We need the pin that joins a hydraulic damper's rod to the steel fork of a prosthetic knee, 1,000 a year. All sizes run from the fork's middle plane, along the pin.

The fork's slot reaches 7.7 mm to each side. Its bores are 10 mm. On the outer side the fork ends in a flat face at 16 mm; on the inner side there is a round seat at 18.5 mm, in a recess 17 mm across that ends at 20 mm. The rod's eye turns on the pin in a PTFE-lined bush of 10 mm bore, 15 mm long. From behind, an M4 set screw reaches the pin in each tine, at 12.4 mm.

The damper pushes with 9 kN on stairs, and up to 10 kN before its relief valve opens. The pin must not turn or wander in the fork. Nothing may stand out beyond 20 mm on either side, because the knee's frame passes close by. It gets wet.

Bending sets the material. If each tine bears only at its middle, 12 to 13 mm out, half the load has a mean lever of 8.7 mm to the middle of its half of the bush: 5 kN × 8.7 mm = 44 N·m, or some 440 MPa in a 10 mm pin. Annealed 420 would yield below that, so the pin is turned from 420, then hardened. Grinding to 9.98 mm gives the PTFE a smooth, hard partner.

A head of 13 mm, 1.5 mm thick, lies in the recess on the inner side and ends flush at 20 mm. On the outer side a standard circlip, of stainless steel because of the wet, sits against the fork's face, in a groove 1.1 mm wide and 9.6 mm across, and the pin ends at 18.5 mm. Both keep it from wandering.

Two flats, 5 mm long and 0.4 mm deep, take the set screws. They stop rotation, and any burr stays below the ground surface, so the pin can still be drawn out.

The part in OpenSCAD (millimetres):

```openscad
// Damper pin. Its head and a circlip hold it in the fork; the set screws keep it from turning.

$fn = 96;

PIN_D = 10;
HEAD_HALF = 20;
PIN_SEATS = [16, 18.5];  // above and below the centre
PIN_HEAD = 13;
PIN_END = 18.5;
CIRCLIP_GROOVE = [9.6, 1.1];  // DIN 471, 10 x 1
PIN_FLAT = [0.4, 5];  // a flat for each set screw: depth and width

POINT = 0.3;  // a 118 degree drill's point, in diameters

SIDES = [1, -1];
FORK_Y = 12.4;
PIN_R = PIN_D / 2 - 0.01;
HEAD_CHAMFER = 0.4;
END_CHAMFER = 0.5;

CENTRE_D = 1.6;
CENTRE_DEPTH = 1.5;  // to the end of its full diameter
CENTRE_SINK = 3.2;
eps = 0.1;


module damper_pin() {
    rotate_extrude()
        polygon([
            [0, -HEAD_HALF],
            [PIN_HEAD / 2 - HEAD_CHAMFER, -HEAD_HALF],
            [PIN_HEAD / 2, -HEAD_HALF + HEAD_CHAMFER],
            [PIN_HEAD / 2, -PIN_SEATS[1]],
            [PIN_R, -PIN_SEATS[1]],
            // A square groove takes the circlip.
            [PIN_R, PIN_SEATS[0]],
            [CIRCLIP_GROOVE[0] / 2, PIN_SEATS[0]],
            [CIRCLIP_GROOVE[0] / 2, PIN_SEATS[0] + CIRCLIP_GROOVE[1]],
            [PIN_R, PIN_SEATS[0] + CIRCLIP_GROOVE[1]],
            [PIN_R, PIN_END - END_CHAMFER],
            [PIN_R - END_CHAMFER, PIN_END],
            [0, PIN_END]
        ]);
}


// A countersunk, drilled hole that runs up from the origin.
module centre_hole(d, depth, countersink) {
    rotate_extrude()
        polygon([
            [0, -eps],
            [countersink / 2, -eps],
            [countersink / 2, 0],
            [d / 2, (countersink - d) / 2],
            [d / 2, depth],
            [0, depth + POINT * d]
        ]);
}


difference() {
    damper_pin();

    for (s = SIDES)
        translate([-PIN_D, -PIN_D, s * FORK_Y - PIN_FLAT[1] / 2])
            cube([PIN_D / 2 + PIN_FLAT[0], 2 * PIN_D, PIN_FLAT[1]]);

    // in its head
    translate([0, 0, -HEAD_HALF])
        centre_hole(CENTRE_D, CENTRE_DEPTH, CENTRE_SINK);
}
```
